This part holds a boring head in a MAS 403 BT40 milling spindle; 2,000 are needed a year. Measured from the gauge line (44.45 mm diameter), the 7:24 taper runs 65.4 mm back to an M16 pull stud with a 17 mm pilot, pulled with up to 12 kN; the changer's 60 degree groove, in a 63 mm flange, is centred 16.6 mm forward, and two opposite drive slots are 16.1 mm wide with floors 22.6 mm from the axis. The head's flange seats 39 mm forward, with a 32 mm bore 9 mm deep, an 8 mm pin standing out 7 mm at 23 mm radius, square to the slots, and an M16 screw on the axis that pulls with 27 kN, ends 25 mm forward of the gauge line and is turned by an 8 mm key from the stud end. Cutting puts 44 N·m of bending and 16.5 N·m of torque on that joint.

The taper must resist wear while the core stays tough, so I take 20MnCr5, case hardened and ground. It is forged, because 65 mm bar would lose more than half its weight in turning.

- **Joint:** a 61 mm neck gives a wide shoulder, and a 31.98 mm pilot, 8 mm long, centres it. The pin's hole is 8.1 mm, a slip fit, 8 mm deep.
- **Draw thread:** M16, 26 mm deep from the pilot's end, so the screw engages 22 mm.
- **Key access:** a 14 mm bore joins the two threads and passes the 8 mm key.
- **Drawbar:** beyond the stud's thread the section is 34.7 mm outside and 16 mm inside, so 12 kN gives 12,000 / 745 = 16 MPa.

The 63 mm flange runs on to 31.5 mm from the gauge line, where the standard has 27. That needs a trial in the changer.

The part in OpenSCAD (millimetres):

```openscad
// Shank. z = 0 is the taper's small end and +z points forward, to the head; the gauge line is at z = 65.4.

$fn = 192;

eps = 0.01;

EDGE = 1;
BREAK = 0.5;
SLIP = 0.02;
CORE = 14;  // M16 tap drill
GAUGE_D = 44.45;
GAUGE_Z = 65.4;
TAPER = 7 / 24;
SMALL_D = GAUGE_D - TAPER * GAUGE_Z;
GRIP_D = 63;
GRIP_Z0 = GAUGE_Z + 2;
GRIP_Z1 = GAUGE_Z + 31.5;
VEE_D = 53;
VEE_Z = GAUGE_Z + 16.6;
VEE_W = 10;
VEE_ROOT_W = VEE_W - (GRIP_D - VEE_D) * tan(30);
KEY_W = 16.1;
KEY_FLOOR = 22.6;
KEY_END = GAUGE_Z + 24;
KEY_R = 0.5;
// BT40 pull stud seat
STUD_M = 16;
STUD_DEPTH = 32;
STUD_PILOT_D = 17;
STUD_PILOT_L = 9;
NECK_D = 61;
SHOULDER_Z = GAUGE_Z + 39;
PILOT_D = 32;
PILOT_L = 8;
PIN_Y = 23;
PIN_HOLE_D = 8.1;
PIN_HOLE_L = 8;
DRAW_M = STUD_M;
DRAW_DEPTH = 26;

grip = GRIP_D / 2;
neck = NECK_D / 2;
pilot = (PILOT_D - SLIP) / 2;
top = SHOULDER_Z + PILOT_L;

// A bore with a chamfered mouth, down from z = 0.
module seat(diameter, depth) {
    r = diameter / 2;
    rotate_extrude()
        polygon([
            [0, -depth], [r, -depth], [r, -BREAK],
            [r + BREAK, 0], [r + BREAK, eps], [0, eps]
        ]);
}

// A round cutter with a filleted floor at z = 0.
module key_cutter() {
    rotate_extrude()
        polygon(concat(
            [[0, 0]],
            [for (a = [-90 : 7.5 : 0])
                [KEY_W / 2 - KEY_R + KEY_R * cos(a), KEY_R + KEY_R * sin(a)]],
            [[KEY_W / 2, grip], [0, grip]]
        ));
}

module slot() {
    reach = KEY_END - GAUGE_Z - KEY_W / 2;
    hull()
        for (z = [-reach, reach])
            translate([KEY_FLOOR, 0, GAUGE_Z + z])
                rotate([0, 90, 0])
                    key_cutter();
}

module body() {
    rotate_extrude()
        polygon([
            [0, 0], [SMALL_D / 2 - EDGE, 0], [(SMALL_D + TAPER * EDGE) / 2, EDGE],
            [GAUGE_D / 2, GAUGE_Z], [GAUGE_D / 2, GRIP_Z0],
            [grip - BREAK, GRIP_Z0], [grip, GRIP_Z0 + BREAK],
            [grip, VEE_Z - VEE_W / 2], [VEE_D / 2, VEE_Z - VEE_ROOT_W / 2],
            [VEE_D / 2, VEE_Z + VEE_ROOT_W / 2], [grip, VEE_Z + VEE_W / 2],
            [grip, GRIP_Z1 - BREAK], [grip - BREAK, GRIP_Z1], [neck, GRIP_Z1],
            [neck, SHOULDER_Z - BREAK], [neck - BREAK, SHOULDER_Z],
            [pilot, SHOULDER_Z], [pilot, top - BREAK], [pilot - BREAK, top], [0, top]
        ]);
}

difference() {
    body();

    // Drive slots
    for (a = [0, 180])
        rotate([0, 0, a])
            slot();

    // Pull stud seat
    rotate([180, 0, 0])
        seat(STUD_PILOT_D, STUD_PILOT_L);
    translate([0, 0, -eps])
        cylinder(d = STUD_M, h = STUD_DEPTH + eps);

    // Draw screw's thread, the way for its key, and the drive pin's hole
    translate([0, 0, -eps])
        cylinder(d = CORE, h = top + 2 * eps);
    translate([0, 0, top - DRAW_DEPTH])
        cylinder(d = DRAW_M, h = DRAW_DEPTH + eps);
    translate([0, PIN_Y, SHOULDER_Z])
        seat(PIN_HOLE_D, PIN_HOLE_L);
}
```
